- Travels to and fro above a winch drum and carries the frame whose two rollers lay the rope.
- Driven by a self-reversing screw; this is the datum. Its bronze follower nut is 24 mm across and 18 mm long, with a 4 mm dimple on top. The nut must neither turn nor slide in the carriage.
- A fixed stainless rod, 10 mm across, runs parallel to the screw, 48 mm in front at the same height. It must stop the carriage from turning.
- The roller frame lies against the underside, 19 mm below the screw's axis. It has clearance holes for M4 screws 17 and 50 mm in front.
- Stroke 63 mm, between side plates 88 mm apart.
- The rope pushes sideways with up to 100 N, from 21 mm behind the screw on an empty drum to 40 mm behind it on a full one.
- Splash water and some grit; 60 a year.

Screw and rod are two parallel guides, and two close fits would bind. The nut therefore locates the carriage, and the rod only stops rotation. It runs in a slot 11.6 mm long and 10.4 mm high: 0.2 mm of play above and below, and 0.8 mm each way toward the screw, for errors in spacing.

The body is milled from 6061-T6, 18 mm wide like the nut. At the ends of the stroke it reaches 31.5 + 9 = 40.5 mm from the middle, 3.5 mm short of the side plates. It is anodised, because the slot slides on steel.

A 24 mm bore takes the nut, and an M4 set screw from the top enters its dimple, which stops both turning and sliding. The top boss leaves 8 mm of metal for that thread. The underside is flat for the roller frame, with two blind M4 threads 8 mm deep; the front one ends short of the slot.

The part in build123d (millimetres):

```python
"""Carriage. Drawn about the reversing screw, which runs along z; the robot's y (to the back) and z (up) are x and y here, so BACK points up and FRONT down. The roller frame lies on its flat underside."""

import math
from build123d import *

PITCH = {3: 0.5, 4: 0.7, 5: 0.8, 6: 1, 8: 1.25, 10: 1.5, 12: 1.5, 16: 1.5, 18: 1, 20: 1.5, 22: 1.5, 25: 1.5}  # metric threads; fine from M12
SPOOL_Y = -64
SPOOL_Z = 1013
SPOOL_NUT = 24
TIE_RODS = [(-112, SPOOL_Z), (-165, 975), (-22, 794)]
CARRIAGE_W, CARRIAGE_BOSS, CARRIAGE_TAIL, CARRIAGE_Z, CARRIAGE_GUIDE = 18, 16, 9, (-19, 20), (11.6, 10.4)  # a slot round the rod, so that nothing binds
NUT_SCREW = (4, 10)  # its tip sits in a dimple of the follower nut
FRAME_SCREW_Y = (-81, -114)


def sin(degrees):
    return math.sin(math.radians(degrees))


def cos(degrees):
    return math.cos(math.radians(degrees))


def at(x, y, z, way=(0, 0, 1), x_dir=None):
    """A place whose z points that way."""
    return Location(Plane((x, y, z), x_dir=x_dir or ((0, 1, 0) if abs(way[0]) > 0.5 else (1, 0, 0)), z_dir=way))


BACK = (0, 1, 0)
FRONT = (0, -1, 0)
HANGING = (Align.CENTER, Align.CENTER, Align.MAX)


def drill(d, depth):
    """A hole down from each current location."""
    Cylinder(d / 2, depth, align=HANGING, mode=Mode.SUBTRACT)


def tap(d, depth):
    """A blind tapped hole down from each current location; its core hole runs three pitches further and ends in the drill's point."""
    core, deep = round(d - PITCH[d], 1), depth + 3 * PITCH[d]
    drill(d, depth)
    drill(core, deep)
    with Locations((0, 0, -deep)):
        Cone(0, core / 2, 0.3 * core, align=HANGING, mode=Mode.SUBTRACT)


def wrapped(*circles):
    """The outline of a band drawn round circles (x, y, radius), given counter-clockwise."""
    touches = []
    for (x0, y0, r0), (x1, y1, r1) in zip(circles, circles[1:] + circles[:1]):
        angle = math.degrees(math.atan2(y1 - y0, x1 - x0) - math.acos((r0 - r1) / math.dist((x0, y0), (x1, y1))))
        touches.append((angle, (x0 + r0 * cos(angle), y0 + r0 * sin(angle)), (x1 + r1 * cos(angle), y1 + r1 * sin(angle))))
    with BuildSketch() as outline:
        with BuildLine():
            for (x, y, r), (before, _, _), (angle, start, end) in zip(circles, touches[-1:] + touches, touches):
                if r:
                    CenterArc((x, y), r, before, (angle - before) % 360)
                Line(start, end)
        make_face()
    return outline.sketch


rod, (foot, top) = TIE_RODS[0][0] - SPOOL_Y, CARRIAGE_Z
with BuildPart() as block:
    with BuildSketch():
        add(wrapped((0, top - CARRIAGE_BOSS, CARRIAGE_BOSS), (rod, 0, CARRIAGE_TAIL), (rod - CARRIAGE_TAIL + 3, foot + 3, 3), (CARRIAGE_BOSS - 6, foot + 3, 3)))
        Circle(SPOOL_NUT / 2, mode=Mode.SUBTRACT)
        with Locations((rod, 0)):
            SlotOverall(*CARRIAGE_GUIDE, mode=Mode.SUBTRACT)
    extrude(amount=CARRIAGE_W / 2, both=True)
    with Locations(at(0, top, 0, BACK)):
        drill(NUT_SCREW[0], top)
    with Locations([at(y - SPOOL_Y, foot, 0, FRONT) for y in FRAME_SCREW_Y]):
        tap(4, 8)

result = block.part
```
